This part carries a small gripper's upright stem out to the side of a 25 mm wide slotted rail. The stem is threaded M14 x 1 and is locked by two thin nuts, 17 mm across flats, one above and one below. On the rail, two M5 screws 15 mm apart, in a line square to the part's length, press down through a 12 x 28 mm plate. With the screws loosened, a setter must be able to place the stem anywhere from 45 to 80 mm from the screw line. The sprue's pull reaches the stem as a bending moment of up to 3.5 N m, from any direction. Yearly need is 1,500, at a low price and without money for tooling.

A flat plate does the whole job, so it is laser-cut from 3 mm S355, tumbled and zinc plated, with no tool to pay for. Two parallel slots, 5.5 mm wide and 15 mm apart, guide it while it slides, but they don't keep it square to the rail. Each holds only one 5 mm screw, and with 0.5 mm of play the loosened plate can swing almost 15 degrees either way: 15 x cos 14.8° = 14.5 mm. The setter therefore lines it up with a try square against the rail before tightening the screws. The slots' end centres lie 43 and 85 mm from the stem, which gives 42 mm of travel.

The plate is 30 mm wide at the slots, where 19 mm of steel remains: 3,500 / 28.5 = 123 MPa in bending. Toward the stem it narrows to 24 mm and ends in a 12 mm radius, which still covers the nuts' points at 19.6 mm across. Beside the 14.3 mm hole 9.7 mm is left. Even with the whole moment there, 3,500 / 14.6 = 240 MPa stays below the steel's 355 MPa.

The model, in FreeCAD:

```python
"""Bracket."""

import FreeCAD as App
import Part
from FreeCAD import Vector

BRACKET_T = 3
BRACKET_W, NECK_W = 30, 24
BRACKET_TAIL, SHOULDER_AT, NECK_AT = -91, -33.5, -28  # from the stem
BRACKET_R = 1.5
STEM_HOLE = 14.3
SCREW_PITCH = 15
M5_CLEAR = 5.5
SLOT_FROM, SLOT_TO = -85, -43  # centres of the slots' ends, from the stem


def upright_edges(shape, x_min, x_max):
    """The edges along Z between two places on X."""
    return [
        e for e in shape.Edges
        if abs(e.CenterOfMass.z - BRACKET_T / 2) < 1e-4
        and x_min - 0.01 < e.CenterOfMass.x < x_max + 0.01
    ]


def slot(y):
    """A slot along X, as deep as the bracket is thick."""
    r = M5_CLEAR / 2
    a, b = Vector(SLOT_FROM, y - r, 0), Vector(SLOT_TO, y - r, 0)
    c, d = Vector(SLOT_TO, y + r, 0), Vector(SLOT_FROM, y + r, 0)
    outline = Part.Wire([
        Part.LineSegment(a, b).toShape(),
        Part.Arc(b, Vector(SLOT_TO + r, y, 0), c).toShape(),
        Part.LineSegment(c, d).toShape(),
        Part.Arc(d, Vector(SLOT_FROM - r, y, 0), a).toShape(),
    ])
    return Part.Face(outline).extrude(Vector(0, 0, BRACKET_T))


side = [(0, NECK_W / 2), (NECK_AT, NECK_W / 2), (SHOULDER_AT, BRACKET_W / 2), (BRACKET_TAIL, BRACKET_W / 2)]
points = [Vector(x, y, 0) for x, y in side + [(x, -y) for x, y in reversed(side)]]
nose = Part.Arc(points[-1], Vector(NECK_W / 2, 0, 0), points[0]).toShape()
blank = Part.Wire(Part.makePolygon(points).Edges + [nose])

bracket = Part.Face(blank).extrude(Vector(0, 0, BRACKET_T))
bracket = bracket.makeFillet(2 * BRACKET_R, upright_edges(bracket, SHOULDER_AT, NECK_AT))
bracket = bracket.makeFillet(BRACKET_R, upright_edges(bracket, BRACKET_TAIL, BRACKET_TAIL))
bracket = bracket.cut(Part.makeCylinder(STEM_HOLE / 2, BRACKET_T))
for y in (-SCREW_PITCH / 2, SCREW_PITCH / 2):
    bracket = bracket.cut(slot(y))

result = bracket
Part.show(result)
```
